The push handle of a 105 kg cleaning robot folds flat forward or swings up by 110 degrees, and this part carries its right pivot and must stop it when raised. Measure from the pivot axis at the arm's inner face. A steel frame flange lies 21 mm below, with 4.5 mm holes 9.5 mm inboard, one 23 mm aft and one 11 mm forward. A knurled 10 mm pin reaches 16.5 mm inboard and passes on the torque of the handle's lock. Folded, the arm's end has a flat 11 mm above the axis. Free room ends 18 mm forward, 31.5 mm aft and 17.5 mm inboard. Two people's habits matter: pushing and pulling, both with 100 N at 0.33 m, shared by two pivots, so 16.5 Nm here. It is used indoors in the damp, and 4,000 are wanted yearly.

Bearing, stop and foot in so little room make a compact solid shape, and at this volume a die casting in aluminium A380 gives it with only the pin's bore left to drill and ream.

- **Push.** The lock's torque enters through the knurled pin. A core from below leaves two walls of about 4.6 mm round it. At a radius of 5 mm, 16.5 Nm is 3.3 kN on some 290 mm², or 11 MPa.
- **Pull.** Behind the arm the block rises to a land that leans 20 degrees, so the arm's flat meets it squarely at 110 degrees. It is met about 15 mm from the flat's foot point, with 1.1 kN.
- **Foot.** The screws are 34 mm apart. A push loads the rear one with about 16.5 Nm / 39 mm = 420 N.

The cores keep the walls even, and the walls have about one degree of draft. The rounded cheek stands 15 mm above the axis and has no sharp corner in side view. Left square, the edges along its two faces and round the stop would still be sharp where hands pass, so the die gives them a radius of 0.5 mm. For that the cheek runs on aft of the pivot, 1 mm below the stop's top, and each radius ends against a plain wall.

The part in CadQuery (millimetres):

```python
"""Right pivot block, where it stands in the robot: x to the robot's right, y forward from the drive axle, z up from the floor.
The pivot axis meets the arm's inner face at (186.5, -44, 640)."""

import math
import cadquery as cq

CROWN_Z = 660
PIVOT_Y = -44
PIVOT_Z = 640
KNUCKLE_X = 186
HANDLE_SWING = 110
REAR_LID_Y = -76.5
PIVOT_D = (14, 10)
STOP_RISE, STOP_LAND = 11, (7, 13)  # over the pivot: a flat on the arm's end, and the block's land that it meets
HAND_R = 0.5  # on the edges of cheek and stop, where hands pass
PLATE = 3
FRAME_TOP = 619
BLOCK_SCREWS = [(177, y) for y in (-67, -33)]


def pocket(u0, u1, v0, v1, r, a, b):
    """A round-cornered pocket from height a up to b, with 1 degree of draft."""
    return (
        cq.Workplane("XY", origin=((u0 + u1) / 2, (v0 + v1) / 2, a))
        .placeSketch(cq.Sketch().rect(u1 - u0, v1 - v0).vertices().fillet(r))
        .extrude(b - a, taper=1)
    )


def pivot_casting():
    """Stands on the steel frame: a rounded cheek for the pivot, and behind the arm the stop that it leans on."""
    past, (low, high) = math.radians(HANDLE_SWING - 90), (PIVOT_Z + z for z in STOP_LAND)
    stop = lambda z: (PIVOT_Y - STOP_RISE / math.cos(past) - (z - PIVOT_Z) * math.tan(past), z)

    corners = [
        (PIVOT_Y + 15, PIVOT_Z + 15, 14),
        (PIVOT_Y - 5, PIVOT_Z + 15, 10),
        (PIVOT_Y - 11, high - 1, 10),
        (REAR_LID_Y + 3.1, high - 1, 2),  # runs on aft, a little below the stop's top
    ]
    cheek = (
        cq.Workplane("YZ", origin=(160, 0, 0))
        .polyline([(REAR_LID_Y + 2.5, FRAME_TOP), (PIVOT_Y + 16, FRAME_TOP)] + [(y, z) for y, z, _ in corners])
        .close()
        .extrude(30)
    )
    for y, z, r in corners:
        cheek = cheek.edges(cq.selectors.NearestToPointSelector((175, y, z))).fillet(r)
    sides = (
        cq.Workplane("XY", origin=(169.5, -100, FRAME_TOP))
        .rect(KNUCKLE_X - 0.25 - 169.5, 100, centered=False)
        .extrude(CROWN_Z - FRAME_TOP, taper=1)
    )
    cheek = (
        cheek.intersect(sides)
        .edges("not |X")
        .filter(lambda e: e.Center().z > FRAME_TOP + 1)
        .fillet(HAND_R)
    )

    rest = (
        cq.Workplane("XY", origin=(183, REAR_LID_Y + 1.5, FRAME_TOP))
        .rect(16, PIVOT_Y - 10 - (REAR_LID_Y + 1.5), centered=False)
        .extrude(high - FRAME_TOP, taper=1)
    )
    land = (
        cq.Workplane("YZ", origin=(160, 0, 0))
        .polyline([stop(high + 1), stop(low), (PIVOT_Y - 13.6, FRAME_TOP - 1), (0, FRAME_TOP - 1), (0, high + 1)])
        .close()
        .extrude(50)
    )
    bevel = (
        cq.Workplane("XZ")
        .polyline([(193, high), (200, high - 5), (200, high + 1), (193, high + 1)])
        .close()
        .extrude(100)
    )
    rest = (
        rest.cut(land)
        .cut(bevel)
        .edges()
        .filter(lambda e: e.Center().z > FRAME_TOP + 1)
        .fillet(HAND_R)
    )

    screw_holes = (
        cq.Workplane("XY", origin=(0, 0, FRAME_TOP - PLATE + 2))
        .pushPoints(BLOCK_SCREWS)
        .circle(3.6 / 2)
        .extrude(19, taper=0.5)
    )
    # keeps the wall over the rear screw thin
    dimple = (
        cq.Workplane(cq.Plane((*BLOCK_SCREWS[0], high), (1, 0, 0), (0, 0, -1)))
        .circle(7 / 2)
        .extrude(high - (PIVOT_Z + 2), taper=2)
    )
    return (
        cheek.union(rest)
        .cut(pocket(174, 181, -61, -37.4, 2, FRAME_TOP, PIVOT_Z + 8))
        .cut(pocket(184, 195, -71.6, -63, 2, FRAME_TOP, PIVOT_Z + 8))
        .cut(screw_holes)
        .cut(dimple)
        .cut(pocket(174.6, 180.4, -51, -38, 1.6, PIVOT_Z, PIVOT_Z + 10.5))
    )


def make_right_pivot_block():
    bore = (
        cq.Workplane("YZ", origin=(160, 0, 0))
        .moveTo(PIVOT_Y, PIVOT_Z)
        .circle(PIVOT_D[1] / 2)
        .extrude(KNUCKLE_X - 160)
    )
    return pivot_casting().cut(bore)


result = make_right_pivot_block()
```
